A grinding spindle leaves its housing downward, into abrasive dust. We need the piece that holds its lower bearing in place and keeps dust out and grease in, at 18,000 rpm and in any position.

Heights count upward from the housing's lower face. The housing is threaded M32x1 from there up to the bearing, a greased and shielded 6001 (28 mm outside), whose lower side is at 7 mm. Only its outer ring may be pressed; from 25 mm outward is safe. The spindle is 19 mm across up to 3.5 mm and 16 mm above that. Nothing may stand out below the lower face, because a collet nut is tightened there with spanners. Springs press the spindle down with 75 N, and the tool pushes up with 40 N. It comes out for service, and the supply is 400 a year.

The spindle's 19 mm step moves at 18 m/s, too fast for a simple rubbing seal, so the cap seals without touching. It is a threaded ring, 7 mm long and flush with the housing. Its bore is 19.4 mm, and above the step a lip closes in to 16.4 mm. Dust must pass 0.2 mm, turn a corner of 0.4 mm, and pass 0.2 mm again, while the step flings it outward. A groove of 21.5 mm, 1.5 mm wide and packed with grease, catches it there. The bearing's own grease is held by its shields: the lip is flat on top, and what gets past them can creep out through the gaps. So the cap as drawn doesn't keep grease in. A gutter must be turned in the lip's top, from 18 to 25 mm across and 1 mm deep: the bearing's spinning inner ring flings the grease into it, the rim left round the bore keeps it there in any position until it is wiped out at service, and 6 - 1 - 3.9 = 1.1 mm of lip remains below.

The top is recessed to 25 mm, so that only a narrow rim presses on the outer ring. At 20 N·m it gives about 20 / (0.15 × 0.032) = 4.2 kN, far above the springs' 75 N.

Nothing rubs, so free-cutting steel 11SMnPb30 will do, turned and blackened. Thread, clamp face and lip come from one chucking, which keeps the gaps even. Two 2.5 mm holes take a face spanner.

The model, in OpenSCAD:

```openscad
// Bearing cap. Clamps the lower bearing's outer ring. Its lip reaches in between that bearing and the spindle's step: a labyrinth that touches
// nowhere, and in which the step flings dust outward.

$fn = 96;
eps = 0.01;

EDGE = 0.3;
LEAD_IN = 0.5;
THREAD_START = 0.7;
B6001 = [12, 28, 8];
BARREL_Z = -28.5;
PIN_HOLE_D = 2.5;
NOSE_D = 19;
LOWER_BEARING_Z = -21.5;
SHOULDER_D = 16;
SLINGER_Z = -25;
CAP_THREAD_D = 32;
CAP_PCD = 26;
CAP_HOLE_DEPTH = 2.5;
CAP_RECESS_D = 25;
LABYRINTH_GAP = 0.2;
LABYRINTH_END_GAP = 0.4;
CATCH_D = 21.5;  // a groove, packed with grease, that takes what the slinger throws off
CATCH_W = 1.5;

BEARING_CAP_L = LOWER_BEARING_Z - BARREL_Z;
CAP_BORE = NOSE_D + 2 * LABYRINTH_GAP;
CAP_LIP_D = SHOULDER_D + 2 * LABYRINTH_GAP;
CAP_LIP_Z = SLINGER_Z + LABYRINTH_END_GAP - BARREL_Z;

// Outlines as [radius, z], from the bottom up.
BEARING_CAP_OUT = [
    [CAP_THREAD_D / 2 - THREAD_START, 0],
    [CAP_THREAD_D / 2, THREAD_START],
    [CAP_THREAD_D / 2, BEARING_CAP_L - LEAD_IN - THREAD_START],
    [CAP_THREAD_D / 2 - THREAD_START, BEARING_CAP_L - LEAD_IN],
    [(B6001[1] - EDGE) / 2, BEARING_CAP_L - LEAD_IN],
    [(B6001[1] - EDGE) / 2, BEARING_CAP_L]
];
BEARING_CAP_IN = [
    [CAP_BORE / 2 + EDGE, 0],
    [CAP_BORE / 2, EDGE],
    [CAP_BORE / 2, CAP_LIP_Z - CATCH_W],
    [CATCH_D / 2, CAP_LIP_Z - CATCH_W],
    [CATCH_D / 2, CAP_LIP_Z],
    [CAP_LIP_D / 2, CAP_LIP_Z],
    [CAP_LIP_D / 2, BEARING_CAP_L - 2 * LEAD_IN],
    [CAP_RECESS_D / 2, BEARING_CAP_L - 2 * LEAD_IN],
    [CAP_RECESS_D / 2, BEARING_CAP_L - EDGE],
    [CAP_RECESS_D / 2 + EDGE, BEARING_CAP_L]
];

// The face that is revolved about Z.
module half_section(outside, inside) {
    polygon(concat(outside, [for (k = [len(inside) - 1 : -1 : 0]) inside[k]]));
}

module cap() {
    difference() {
        rotate_extrude() half_section(BEARING_CAP_OUT, BEARING_CAP_IN);
        for (a = [0, 180])
            rotate([0, 0, a])
                translate([CAP_PCD / 2, 0, -eps])
                    cylinder(d = PIN_HOLE_D, h = CAP_HOLE_DEPTH + eps);
    }
}

cap();
```
